Inside a transformer box, a row of cable terminals sits in front of a steel clamp, and this part carries them and holds the installer's cable cores. The clamp is an 80 mm high channel facing forward, and the part is welded to the tips of its two 5 mm thick legs; with the channel's centreline and middle as datum, bolts with 20 mm washers must pass to the clamp's back at ±60 mm after welding. Two insulating blocks, 30 mm wide and centred at ±40 mm, bear on the lower leg from below, their fronts flush with its tip. A 35 mm DIN rail lies along the centreline and is held at ±85 mm by M5 screws, its terminals are 20 mm wide and reach 35.5 mm up and down, and cores up to 50 mm² come from above and must not pull on them. 300 a year.

It is a flat plate of 5 mm S235, 210 × 163 mm, laser cut and welded to the clamp's legs. The thickness gives an M5 thread six turns, so the rail is screwed straight into the plate at ±85 mm and needs no nuts in the closed space behind.

The lower edge lies 48 mm below the centreline, 8 mm past the channel's leg, which leaves a corner for a weld. This weld is left out from 20 to 60 mm on either side of the middle, where its bead would foul the blocks under the leg. The upper edge is 115 mm above the centreline. Nine slots of 8 × 12 mm run along the top at 100 mm. Their 20 mm pitch follows the terminals, and a cable tie goes round the 12 mm of steel between two slots. Each core is thus held about 60 mm above its terminal and still has some length to bend.

Two 28 mm holes at ±60 mm let bolt, 20 mm washer and socket through before the rail covers them. The threads are drilled and tapped after cutting, and the plate is varnished with its clamp.

The part in build123d (millimetres):

```python
"""Terminal plate."""

from build123d import *

CLAMP_T = 5
YOKE_BOLT_X = (-180, -60, 60, 180)
BOARD_L, BOARD_LOW, BOARD_TOP = 210, -48, 115
RAIL_SCREW_X = 85
POLE = (20, 71, 76)
SIDES = (-1, 1)
YOKE_HOLES = [(x, 0) for x in YOKE_BOLT_X]
RAIL_HOLES = [(s * RAIL_SCREW_X, 0) for s in SIDES]
UP = (Align.CENTER, Align.CENTER, Align.MIN)


def flat(length, width, thickness, corner=0, holes=(), d=0):
    """A plate on z = 0 with round corners and holes of one size."""
    with BuildPart() as p:
        Box(length, width, thickness, align=UP)
        if corner:
            fillet(p.edges().filter_by(Axis.Z), corner)
        if holes:
            with Locations(*holes):
                Hole(d / 2)
    return p.part


def terminal_blank():
    """Slots along the top take ties for the installer's cores; two holes let a socket reach the yoke bolts."""
    with BuildPart() as p:
        with Locations((0, (BOARD_TOP + BOARD_LOW) / 2)):
            add(flat(BOARD_L, BOARD_TOP - BOARD_LOW, CLAMP_T, 5))
        with Locations(*YOKE_HOLES[1:3]):
            Hole(14)
        with Locations((0, BOARD_TOP - 15)), GridLocations(POLE[0], 0, 9, 1):
            add(flat(8, 12, CLAMP_T, 2.5), mode=Mode.SUBTRACT)
    return p.part


with BuildPart() as p:
    add(terminal_blank())
    with Locations(*RAIL_HOLES):  # M5
        Hole(2.5)

result = p.part
```
